Needed: the pinion of an intermediate gear in a robot servo, turning between two bushes. Heights run up from the lower bush's thrust face.

- Bushes: 2.00 mm bore, 2.6 long with a 0.15 chamfer at the thrust face, one below z = 0, one above z = 6.1; their faces take the thrust
- It drives a 49-tooth wheel at 8.85 mm centres: module 0.3, shift -0.4, pressure angle 20°, z = 3.35 to 5.75; ratio 4.9
- It is driven by a wheel fixed on it from below. That wheel's hub lies from z = 0.3 to 2.5, with a 2.6 mm bore and grooves out to 3.30 that match this pinion's teeth
- 0.26 N m at stall, with up to 130 N on the upper bush
- 990 rpm running free, in grease; 15,000 a year
- 0.1 to 0.2 mm of end play

The ratio gives ten teeth, only 2.49 mm across their roots. Bored for a 2 mm pin, the pinion would keep a wall of 0.25 mm, so pinion and journals are one solid piece, 11.45 mm long. At stall the teeth carry 0.26 / 0.0015 = 173 N. That calls for 16MnCr5, turned, hobbed, case-hardened, and ground in one holding.

The hob cuts the full length between the collars. The lower teeth are then ground down to 3.32 mm, and become the spline that the driving wheel is pressed on, with 0.02 of interference. The taller teeth above form its shoulder, at z = 2.5.

The journals are 1.98 mm across. At 130 N the upper one bends with 130 × 1.525 / 0.762 mm³ = 260 MPa. Collars 0.2 mm high and 2.48 across take the thrust. They are just smaller than the tooth roots, so the hob passes over them. Between the bushes' faces 0.15 mm of end play is left.

The model, in CadQuery:

```python
"""Second pinion."""

import math
import cadquery as cq

LEAD = 0.3  # chamfer of the journals' ends
BREAK = 0.15  # chamfer of small turned edges
SLACK = 0.1  # between faces that mustn't meet, and the finest chamfer


class Gear:
    def __init__(self, module, teeth, shift):
        self.module = module
        self.teeth = teeth
        self.shift = shift

    @property
    def pitch_r(self):
        return self.module * self.teeth / 2

    @property
    def tip_r(self):
        return self.pitch_r + self.module * (1 + self.shift)

    @property
    def root_r(self):
        return self.pitch_r - self.module * (1.25 - self.shift)


PRESSURE_ANGLE = 20
THINNING = 0.01  # off each tooth: 0.02 of backlash in a mesh
SECOND_PINION = Gear(0.3, 10, 0.4)
FIRST_FACE, SECOND_FACE, THIRD_FACE, OUTPUT_FACE = 1.3, 1.5, 2.4, 4.2
END_PLAY = 0.15  # of each gear and of the output: more than the heights that make it can stray
GEAR_GAP = END_PLAY + 0.2  # between gears that pass over each other
PRESS = 0.02


class Seat:
    """A pinion's teeth, cut down to d, are the spline that its wheel is pressed on."""

    def __init__(self, d, press):
        self.d = d
        self.press = press

    @property
    def ground_d(self):
        return self.d + self.press


SECOND_SEAT = Seat(3.3, PRESS)
HAT_WEB = 2.2
SMALL_COLLAR_D = 2.48
COLLAR_H = 0.2
SMALL_BUSH_BORE = 2
FLANGE_T = 0.6
JOURNAL_PLAY = 0.02  # 0.015 once the bush is pressed in
SMALL_JOURNAL_D = SMALL_BUSH_BORE - JOURNAL_PLAY
LOWER_JOURNAL_L, UPPER_JOURNAL_L = 2.5, 3  # from the thrust face on
NEST_H = 0.3
DECK_Z = 30.1
FIRST_PINION_Z = DECK_Z + FLANGE_T
FIRST_WHEEL_Z = FIRST_PINION_Z - NEST_H
SECOND_WHEEL_Z = FIRST_WHEEL_Z + FIRST_FACE + GEAR_GAP
OUTPUT_WHEEL_Z = SECOND_WHEEL_Z + SECOND_FACE + GEAR_GAP
THIRD_WHEEL_Z = OUTPUT_WHEEL_Z + OUTPUT_FACE + GEAR_GAP
THRUST_Z = THIRD_WHEEL_Z + THIRD_FACE + COLLAR_H
TOWER_TOP_Z = 34.5
SECOND_PINION_Z, SECOND_PINION_TOP_Z = TOWER_TOP_Z + FLANGE_T + COLLAR_H, THRUST_Z - COLLAR_H
HAT_WEB_Z = SECOND_PINION_Z + SLACK


def tooth_gaps(gear, height):
    """The involute gaps of a gear that has a tooth on +x."""
    pressure = math.radians(PRESSURE_ANGLE)
    base_r, outer_r = gear.pitch_r * math.cos(pressure), gear.tip_r + 0.01
    start_r = max(base_r, gear.root_r)
    gap_at_pitch = gear.module * (math.pi / 2 - 2 * gear.shift * math.tan(pressure)) + THINNING

    def flank_point(radius):
        roll = math.acos(min(1, base_r / radius))
        angle = gap_at_pitch / (2 * gear.pitch_r) + math.tan(roll) - roll - (math.tan(pressure) - pressure)
        return radius * math.cos(angle), radius * math.sin(angle)

    flank = [flank_point(start_r + (outer_r - start_r) * (k / 5) ** 1.5) for k in range(6)]
    opposite = [(x, -y) for x, y in reversed(flank)]
    foot_x, foot_y = (c * gear.root_r / start_r for c in flank[0])

    gap = cq.Workplane("XY").moveTo(foot_x, foot_y)
    if gear.root_r < base_r:
        gap = gap.lineTo(*flank[0])
    gap = (
        gap.spline(flank[1:], includeCurrent=True)
        .lineTo(outer_r + gear.module, 0)
        .lineTo(*opposite[0])
        .spline(opposite[1:], includeCurrent=True)
    )
    if gear.root_r < base_r:
        gap = gap.lineTo(foot_x, -foot_y)
    gap = gap.threePointArc((gear.root_r, 0), (foot_x, foot_y)).close().extrude(height).val()

    return (
        cq.Workplane("XY")
        .polarArray(0, 180 / gear.teeth, 360, gear.teeth)
        .eachpoint(lambda loc: gap.moved(loc))
    )


def chamfered(radius, low, high, below=0.0, above=0.0):
    """One diameter of a profile, with a chamfer at either end."""
    start = [(radius - below, low), (radius, low + below)] if below else [(radius, low)]
    end = [(radius, high - above), (radius - above, high)] if above else [(radius, high)]
    return start + end


def second_pinion_profile():
    """Origin where the seat's teeth begin."""
    shoulder, top, thrust = (z - SECOND_PINION_Z for z in (HAT_WEB_Z + HAT_WEB, SECOND_PINION_TOP_Z, THRUST_Z))
    return [
        *chamfered(SMALL_JOURNAL_D / 2, -COLLAR_H - LOWER_JOURNAL_L, -COLLAR_H, below=LEAD),
        *chamfered(SMALL_COLLAR_D / 2, -COLLAR_H, 0),
        *chamfered(SECOND_SEAT.ground_d / 2, 0, shoulder, below=BREAK),
        *chamfered(SECOND_PINION.tip_r, shoulder, top, above=BREAK),
        *chamfered(SMALL_COLLAR_D / 2, top, thrust),
        *chamfered(SMALL_JOURNAL_D / 2, thrust, thrust + UPPER_JOURNAL_L, above=LEAD),
    ]


profile = second_pinion_profile()
result = (
    cq.Workplane("XZ")
    .polyline([*profile, (0, profile[-1][1]), (0, profile[0][1])])
    .close()
    .revolve(360, (0, 0, 0), (0, 1, 0))
    .cut(tooth_gaps(SECOND_PINION, SECOND_PINION_TOP_Z - SECOND_PINION_Z))
)
```
